Twelve a year: a water-cooled holder for a small motor in a walking robot's belt drives.

The motor is 30 mm across and 64 mm long, and sheds 105 W. From its front face, z = 0, it has a 12 mm pilot 1.5 mm high, three M3 threads on a 22 mm circle, and a 5 mm shaft. Its encoder sits on the tail.

The holder hangs in an 8 mm aluminium lug whose belt-side face is also z = 0. The lug has a 41 mm wide slot with 3 mm of travel, and four 4.5 mm slots on a 38 mm square. M4 screws come from the motor's side, because the belt covers the other.

The belt pulls up to 150 N, centred at z = 13. This pull must stay off the motor's shaft: the pulley has a 10 x 19 x 5 mm bearing inside for that.

Coolant comes at up to 2.5 bar through two M5 hose nipples with 3.5 mm of thread.

The motor's own case forms the inner wall of the water space, so heat crosses no second wall. The jacket is a 40 mm sleeve turned from 6061, bored 30.1 mm, with an O-ring groove near each end. It stops 8 mm short of the motor's tail and leaves the encoder free.

Between the seals lie two water rooms 0.8 mm deep, one under each port. A 4 mm land parts them. Its only notch lies opposite the ports, so the water must go round the motor to get across.

The 50 x 46 x 4 mm flange is tapped M4 on the 38 mm square, which lets the screws come from behind with the belt on.

A hollow nose carries the pulley's bearing right under the belt. At its root, 12.5 mm across and bored 7 mm, 150 N on a 9 mm lever gives 8 MPa. The bearing's inner ring slides on, so the pulley can follow the shaft.

CAD program (build123d, mm):

```python
"""Yaw jacket."""

from build123d import *

BREAK = 0.5  # lead-in chamfer
CLEARANCE = {3: 3.4, 4: 4.5, 5: 5.5, 6: 6.6}
BEARINGS = {
    "Output bearing": (50, 66, 8),  # crossed rollers
    "Yaw bearing": (50, 80, 13),  # crossed rollers
    "Pitch bearing": (40, 52, 7),  # 6808
    "Fork bearing": (30, 42, 7),  # 6806
    "Input bearing": (10, 19, 5),  # 6800-2RZ C3, whose seals don't rub
    "Tail bearing": (6, 13, 5),  # 686 C3, shielded
    "Pitch tail bearing": (4, 13, 5),  # 624 C3, shielded
}
SMALL_GRIP = (0.004, 0.005)  # interference of k5 on the shaft and of K6 in the housing, which leave the fast bearings their play
LARGE_GRIP = (0.01, 0.02)  # of m5 and of N7
FITS = {kind: (d + grip[0], outside - grip[1], width) for kind, (d, outside, width) in BEARINGS.items() for grip in [SMALL_GRIP if d <= 10 else LARGE_GRIP]}
PULLEY_Z = 7
PULLEY_W = 12
PULLEY_HUB_END = 26
MOTOR_D = 30
MOTOR_SIZES = {"Motor": (64, 5), "Knee motor": (90, 6)}  # length, shaft
MOTOR_PILOT_D, MOTOR_CIRCLE = 12, 22
JACKET_D, JACKET_SHORT, WATER_D = 40, 8, 31.6  # the jacket is this much shorter than its motor
JACKET_FLANGE, JACKET_T, MOUNT_PITCH, TENSION = (50, 46), 4, 36, 3
SEAL_IN, WATER_IN, PORT_IN, SPOT_DEPTH = (5, 4), (9, 8), (19, 13), 0.4  # from the jacket's front and back
BAFFLE_W, CROSSOVER = 4, (20, 6, 7)  # the land between the ports, and its notch: cutter, width, offset
NOSE_D, NOSE_BORE = 12.5, 7
TAPPED_JACKETS, TAPPED_PITCH = ("Yaw jacket", "Knee jacket"), 38  # screwed from the motor's side, clear of the belt; the roll motors take the yaw jacket
HIP_PORT_ANGLE = 45
LUG_T = 8


def frame(origin, z, x):
    return Location(Plane(origin, x_dir=x, z_dir=z))


def polar(diameter, count, start=0):
    return PolarLocations(diameter / 2, count, start).local_locations


def grid(a, b):
    return GridLocations(a, b, 2, 2).local_locations


def on(face, places):
    return [face * place for place in places]


def corners(points):
    """An outline of (diameter, z) or (diameter, z, chamfer) as plain (radius, z) points."""
    ring, out = [Vector(p[0] / 2, p[1]) for p in points], []
    for k, here in enumerate(ring):
        size = points[k][2] if len(points[k]) > 2 else 0
        near = (ring[k - 1], ring[(k + 1) % len(ring)])
        out += [here + (other - here).normalized() * size for other in near] if size else [here]
    return [(p.X, p.Y) for p in out]


def section(points):
    """Half section of a round piece about z."""
    return Face(Wire.make_polygon([(r, 0, z) for r, z in corners(points)]))


def bore(places, steps):
    """Takes a round room with the given half section out of the piece at each place."""
    room = Solid.revolve(section([(0, steps[0][1]), *steps, *([(0, steps[-1][1])] if steps[-1][0] else [])]), 360, Axis.Z)
    add([room.moved(place) for place in places], mode=Mode.SUBTRACT)


def holes(places, d, depth):
    bore(places, [(d, 0), (d, -depth)])


def countersunk(places, size, depth):
    mouth, hole = 2.24 * size, CLEARANCE[size]
    bore(places, [(mouth, 0), (hole, (hole - mouth) / 2), (hole, -depth)])


def layer(sketch, z0, z1, mode=Mode.ADD, face=Location()):
    """Extrudes a sketch between two heights over a face."""
    extrude(sketch.moved(face * Pos(0, 0, z0)), z1 - z0, dir=Plane(face).z_dir, mode=mode)


def window(x0, x1, y0, y1, radius):
    with BuildSketch(mode=Mode.PRIVATE) as sketch:
        with Locations(((x0 + x1) / 2, (y0 + y1) / 2)):
            RectangleRounded(abs(x1 - x0), abs(y1 - y0), radius)
    return sketch.sketch


def tension_slots(face, width, places=(Location(),)):
    with BuildSketch(mode=Mode.PRIVATE) as slots:
        with Locations(*places):
            SlotCenterToCenter(TENSION, width)
    layer(slots.sketch, -LUG_T, 0, Mode.SUBTRACT, face)


INPUT_JOURNAL, INPUT_SEAT, INPUT_W = FITS["Input bearing"]
INPUT_D = BEARINGS["Input bearing"][0]
JACKET_BORE, GROOVE_D, GROOVE_W = MOTOR_D + 0.1, 32.3, 2  # grooves for O-rings 30 x 1.5
PULLEY_BEARING_Z = PULLEY_Z + (PULLEY_W - INPUT_W) / 2  # under the middle of the belt
PORT_ANGLES = {"Left hip jacket": -HIP_PORT_ANGLE, "Right hip jacket": HIP_PORT_ANGLE}  # these hoses lean away from the pelvis


def motor_kind(jacket):
    return "Knee motor" if jacket == "Knee jacket" else "Motor"


def jacket_z(piece, insets=(0, 0)):
    """Two heights, so far in from the sleeve's front and back."""
    return -insets[0], JACKET_SHORT - MOTOR_SIZES[motor_kind(piece)][0] + insets[1]


def jacket_outline(piece):
    """Sleeve, flange, and the nose on which the pulley's bearing takes the belt's pull."""
    back, shoulder, journal = jacket_z(piece)[1], PULLEY_BEARING_Z - 0.2, INPUT_D - 0.01  # g6: this inner ring slides
    return [(NOSE_BORE, shoulder + INPUT_W), (NOSE_BORE, 2.5), (MOTOR_PILOT_D - 0.2, 2.5), (MOTOR_PILOT_D - 0.2, 2), (MOTOR_PILOT_D, 2), (MOTOR_PILOT_D, 0),
            (JACKET_BORE, 0), (JACKET_BORE, back, 0.8), (JACKET_D, back, BREAK), (JACKET_D, 0), (64, 0), (64, JACKET_T),
            (NOSE_D, JACKET_T), (NOSE_D, shoulder), (journal, shoulder), (journal, shoulder + INPUT_W, BREAK)]


def jacket_grooves(piece):
    """Two seals and two water rooms, one under each port."""
    (front, back), baffle = jacket_z(piece, WATER_IN), sum(jacket_z(piece, PORT_IN)) / 2
    return [*((GROOVE_D, z - GROOVE_W / 2, z + GROOVE_W / 2) for z in jacket_z(piece, SEAL_IN)),
            (WATER_D, baffle + BAFFLE_W / 2, front), (WATER_D, back, baffle - BAFFLE_W / 2)]


def crossover(piece):
    """The only way from one water room to the other lies opposite the ports, so the water goes right round the motor."""
    return Rot(0, 0, PORT_ANGLES.get(piece, 0)) * Pos(0, -CROSSOVER[2], (sum(jacket_z(piece, PORT_IN)) + CROSSOVER[1]) / 2)


def jacket_ports(piece):
    return on(Rot(0, 0, PORT_ANGLES.get(piece, 0)), [frame((0, JACKET_D / 2 - SPOT_DEPTH, z), (0, 1, 0), (0, 0, 1)) for z in jacket_z(piece, PORT_IN)])


piece = "Yaw jacket"

with BuildPart() as jacket:
    revolve(section(jacket_outline(piece)), Axis.Z)
    for d, low, high in jacket_grooves(piece):
        holes([Pos(0, 0, high)], d, high - low)
    holes([crossover(piece)], *CROSSOVER[:2])
    layer(window(-JACKET_FLANGE[0] / 2, JACKET_FLANGE[0] / 2, -JACKET_FLANGE[1] / 2, JACKET_FLANGE[1] / 2, 6), jacket_z(piece)[1], PULLEY_HUB_END, Mode.INTERSECT)
    if piece in TAPPED_JACKETS:
        holes(on(Pos(0, 0, JACKET_T), grid(TAPPED_PITCH, TAPPED_PITCH)), 4, JACKET_T)
    else:
        tension_slots(Pos(0, 0, LUG_T), CLEARANCE[4], grid(MOUNT_PITCH, MOUNT_PITCH))
    countersunk(on(Pos(0, 0, JACKET_T), polar(MOTOR_CIRCLE, 3)), 3, JACKET_T)
    bore(jacket_ports(piece), [(9, 1), (9, 0), (5, 0), (5, -4.5)])  # spot faces and M5 ports

result = jacket.part
```
